- One leg of a six-legged walking toy hangs on this piece in a window of the body's cage. The leg lifts ±12° on it, and swings with it ±12°.
- Datum: the middle of the hip axle. x runs along that axle, y up, z outward.
- Hip axle: 3 mm steel pin, 28.8 mm long, held by this piece on both sides of the leg. A knurl at one end stands 0.2 mm over the shank.
- Leg: 24 mm wide (x ±12), and from y = −17 to +23 where it passes through.
- Cage: plates with inner faces at y = −20 and y = +29, 2 and 1.8 mm thick. Each has a 3.8 mm hole on the swing axis (x = z = 0).
- Cage posts stand 15 mm either side of the swing axis.
- Load: the axle pushes up with 19 N at each step, about 70 times a minute. It can reach 160 N, up or down, if a child holds body and leg.
- Dry, indoor use; 600,000 a year.

The leg has to pass through the piece that carries it, so this is an open frame, 28.8 x 48 mm and 5 mm deep. Its 24.8 mm opening leaves 0.4 mm on each side of the leg.

It is moulded in acetal, which runs well in the cage's plain holes. The mould parts through the two 3.6 mm pegs; side cores form the axle holes. One hole is 3.05 mm and the other 2.97. Pushed in through the second, plain end first, the pin slides into the first and grips by its knurl in the second. Ears deepen the 2 mm side bars to 7.2 mm round it.

Round shoulders under the pegs leave 0.15 mm to each plate, and coned tips help the plates on.

The axle pushes up, so the top bar is 4 mm high and the bottom one 2. Walking bends it to 9.5 x 11 / 13.3 = 8 MPa. A gripped leg pushes either way, with 80 N a side. Alone, the top bar would reach 66 MPa, which is acetal's yield, and the bottom one 80 x 11 / 3.33 = 264 MPa. But the shoulders stand only 0.35 mm proud of the bars, whose ends then land on the plate. At a modulus of 2700 MPa, 80 N would bend the top bar's ends by 80 x (11³ / 3 + 11² x 2.45) / (2700 x 26.7) = 0.82 mm. Stopped at 0.35, that bar bears 66 x 0.35 / 0.82 = 28 MPa, and the bottom one, half as high, 14. This counts on the plates to hold: that case needs a test.

The part in build123d (millimetres):

```python
"""Yoke. The frame that swings in the cage's window, drawn in front view about the hip axle."""

import math
from build123d import *

DRAFT = 1
DEEP_DRAFT = 0.55       # ribs, posts and bores
GRIP = 0.03             # seat of a knurled pin; the knurl stands 0.2 over the shank
PIN_D = 3
HIP_Z = 93
YOKE_W, YOKE_BAR, YOKE_TOP_BAR, YOKE_T, YOKE_PEG = 14.4, 2, 4, 2.5, 3.6
CAGE_Z0 = 73
CAGE_Z1 = 122
SUB = Mode.SUBTRACT


def set_in(points, inset):
    """For each corner, counterclockwise: its place when set in by inset, the point as given, the ways in and out, and the turn."""
    if sum(a[0] * b[1] - a[1] * b[0] for a, b in zip(points, points[1:] + points[:1])) < 0:
        points = points[::-1]
    corners = [Vector(p[0], p[1]) for p in points]
    for k, (corner, point) in enumerate(zip(corners, points)):
        come, go = (corner - corners[k - 1]).normalized(), (corners[(k + 1) % len(corners)] - corner).normalized()
        turn = math.atan2(come.cross(go).Z, come.dot(go))
        yield corner + Vector(0, 0, 1).cross(come + go).normalized() * (inset / math.cos(turn / 2)), point, come, go, turn


def outline(points, inset=0, least=0.3):
    """A face through corners (x, y) or (x, y, radius), set in by inset; no radius shrinks under least."""
    stops, edges = [], []
    for corner, point, come, go, turn in set_in(points, inset):
        left = Vector(0, 0, 1).cross(come + go).normalized()
        radius = max(point[2] - inset * math.copysign(1, turn), least) if len(point) > 2 else 0
        reach = radius * abs(math.tan(turn / 2))
        crown = corner + left * math.copysign(radius / math.cos(turn / 2) - radius, turn)
        stops.append((corner - come * reach, crown if radius else None, corner + go * reach))
    for (start, crown, end), (following, _, _) in zip(stops, stops[1:] + stops[:1]):
        edges += [Edge.make_three_point_arc(start, crown, end)] if crown is not None else []
        edges.append(Edge.make_line(end, following))
    return Face(Wire(edges))


def both_sides(points):
    """Corners on one side of the X axis, followed by their mirror images."""
    return [*points, *((p[0], -p[1], *p[2:]) for p in reversed(points) if p[1])]


def block(x0, x1, y0, y1, radius=0):
    return outline([(x, y, radius) if radius else (x, y) for x, y in ((x0, y0), (x1, y0), (x1, y1), (x0, y1))])


def discs(points, d):
    return [Pos(*p) * Face(Wire.make_circle(d / 2)) for p in points]


def disc(d, at=(0, 0)):
    return discs([at], d)[0]


def prism(face, z0, z1, draft=DRAFT, on=Plane.XY):
    """The face extruded from z0 to z1, narrowing toward z1 by the draft."""
    solid = extrude(face, abs(z1 - z0), dir=(0, 0, 1), taper=draft, mode=Mode.PRIVATE).solid()
    return on.location * Pos(0, 0, z0) * (solid if z1 > z0 else solid.mirror(Plane.XY))


def pad(faces, z0, z1, draft=DRAFT, on=Plane.XY, mode=Mode.ADD):
    """Adds a drafted extrusion of each face to the piece being built."""
    add([prism(face, z0, z1, draft, on) for face in (faces if isinstance(faces, list) else [faces])], mode=mode)


def pocket(faces, mouth, floor, draft=DRAFT, on=Plane.XY):
    pad(faces, mouth, floor, draft, on, SUB)


def holes(points, d, z0, z1, on=Plane.XY):
    pocket(discs(points, d), z0, z1, 0, on)


def peg(d, length, point):
    """A round, drafted peg on z = 0 with a cone at its tip."""
    neck = d / 2 - length * math.tan(math.radians(DEEP_DRAFT))
    return turned([(0, 0), (d / 2, 0), (neck, length - point), (neck - point, length), (0, length)])


def turned(profile):
    """A solid of revolution about Z from corners (radius, z)."""
    return Solid.revolve(Plane.XZ * outline(profile), 360, Axis.Z)


bottom, top, inner = CAGE_Z0 - HIP_Z + 0.5, CAGE_Z1 - HIP_Z - 0.5, YOKE_W - YOKE_BAR
with BuildPart() as yoke:
    for way in (1, -1):
        pad(block(-YOKE_W, YOKE_W, bottom, top, 1), 0, way * YOKE_T)
        pocket(block(-inner, inner, bottom + YOKE_BAR, top - YOKE_TOP_BAR, 0.5), way * YOKE_T, 0)
    ear = outline(both_sides([(-3.6, 2), (-2, 5.5), (2, 5.5), (3.6, 2)]))
    pad([ear], inner + 0.1, YOKE_W - 0.1, 0, Plane.ZY)
    pad([ear], -inner - 0.1, -YOKE_W + 0.1, 0, Plane.ZY)
    holes([(0, 0)], PIN_D + 0.05, 0, YOKE_W, Plane.YZ)
    holes([(0, 0)], PIN_D - GRIP, 0, -YOKE_W, Plane.YZ)
    for end, way in ((top, 1), (bottom, -1)):
        pad(disc(2 * YOKE_T - 0.1), end - way * 0.5, end + way * 0.35, 0, Plane.ZX)
        add(Pos(0, end) * Rot(-90 * way, 0, 0) * peg(YOKE_PEG, 3.3, 1.1))

result = yoke.part
```
